This part passes a spring's force from a wire feeder's tension rod to its pressure lever, 600 a year. All heights are from the centre of the rod's eye, which is 12 mm across. The M5 rod stands in the lever's forked end, in a slot 7.2 mm wide; the fork's top is at 36 mm, and its tip, rounded to a radius of 1 mm, lies 8 mm beyond the rod. A knob on the rod has its face at 50.5 mm. Between the knob and this part sits a spring, 11 mm outside, 17 mm long when free, with 22 N/mm, which should give about 90 N. The operator tips the rod out of the fork to thread wire. The knob's setting, up to 120 N, must survive that, and on the way the force may reach 150 N.

For about 90 N the spring must be 4 mm shorter, so its seat lies 13 mm below the knob, at 37.5 mm. That leaves a 1.5 mm floor on the fork.

A cup with a long stem does the rest. The stem, 7 mm in diameter with a 5.2 mm bore, guides the cup on the rod and in the slot. As the rod tips, the fork's rounded tip lifts the cup to 1 + √(7² + 35²) = 36.7 mm, 0.7 mm up, so the rim stops 2.5 mm short of the knob: room for that lift and for the 1.4 mm of tightening that gives 120 N. Once clear, the cup drops until the stem, which ends 1 mm above the eye, rests on it. The spring stays compressed and the knob is never touched. For the way back the cup's lower edge has a large chamfer. The dropped cup's underside is at 35 mm, so a 0.5 mm chamfer would end at 35.5 mm, below the fork's top at 36 mm, and the fork's tip would catch the edge above it and jam. The chamfer is therefore 1.5 mm at 45°, up to 36.5 mm: a push on the rod lifts the cup on to the fork, and 0.8 mm of steel is left at the corner of the spring's seat.

The cup is 14 mm outside and 11.8 mm inside. It is turned in free-cutting steel and blackened. The stem's 0.9 mm wall carries 150 N at 9 MPa.

CAD program (CadQuery, mm):

```python
"""Spring cup. Presses on the arm's fork, and rides 0.7 mm up over its end as the rod swings out. Then its stem rests on the rod's eye, and the setting is kept. The eye's centre is at z = 6."""

import cadquery as cq

RAMP = 1.5  # the chamfer by which the fork's tip lifts the dropped cup as the rod swings back
ARM_TOP = 42
SPRING_Y = 43.5
KNOB_Y = 56.5
ROD_Y = 6
CUP_TRAVEL = (-1, 2.5)

foot, rim = ROD_Y + 6 - CUP_TRAVEL[0], KNOB_Y - CUP_TRAVEL[1]

# Half a section through a round piece, as (radius, height).
section = [(2.6, foot), (3.5, foot), (3.5, ARM_TOP), (7 - RAMP, ARM_TOP), (7, ARM_TOP + RAMP), (7, rim), (5.9, rim), (5.9, SPRING_Y), (2.6, SPRING_Y)]

result = cq.Workplane("XZ").polyline(section).close().revolve(360, (0, 0, 0), (0, 1, 0))
```
